Room air enters a vacuum regulator under the skirt of its knob. We need a part that stops splashes and dust from shooting straight up into that opening. Heights are from the top of the regulator's brass hexagon, 19 mm across flats.

- The round neck above the hexagon is 17 mm in diameter. A bead of 17.7 mm, ramped on its upper side, begins at 1.3 mm; below it the neck is 17 mm again.
- The part goes on from above, by hand, and then stays on for good.
- The knob's skirt is open to 19.9 mm in diameter. Its edge is 2.5 mm up at the lowest setting and rises 3.5 mm from there.
- Four 4 mm holes in the neck take in the air. The way to them must be wider than the holes together.
- A hose fitting next to the regulator limits the part to 24 mm in diameter.
- Metal temperature: up to about 105 °C by estimate.
- Quantity: 10,000 a year.

A flat ring under the skirt is enough: air can turn the corner, but a splash from below hits the ring. It is 22.5 mm across, so it reaches 1.3 mm past the skirt's opening all round and stays inside the 24 mm limit.

It is injection moulded in PA6, which can stretch over the bead. The bore is 17.1 mm, so it slides down the 17 mm neck and must then open by 0.6 / 17.1 = 3.5% to pass 17.7 mm. Once below, the bead overlaps it by 0.3 mm on each side, and no screw or glue is needed.

The ring is 1.2 mm thick, which leaves 0.1 mm of play in the 1.3 mm groove. Above it, 1.3 mm stays open at the lowest setting. That gives the air π × 19.9 × 1.3 = 81 mm², against 50 mm² in the four holes, so the ring doesn't throttle the regulator. A heat run must confirm the plastic at 105 °C.

The model, in CadQuery:

```python
"""Baffle ring. Z points up from the foot of the hexagon, 5 mm below the top that the brief measures from."""

import cadquery as cq

HEX_H = 5
BAFFLE_D = 22.5
BAFFLE_T = 1.2
BAFFLE_BORE = 17.1

result = (
    cq.Workplane("XY", origin=(0, 0, HEX_H))
    .circle(BAFFLE_D / 2)
    .circle(BAFFLE_BORE / 2)
    .extrude(BAFFLE_T)
)
```
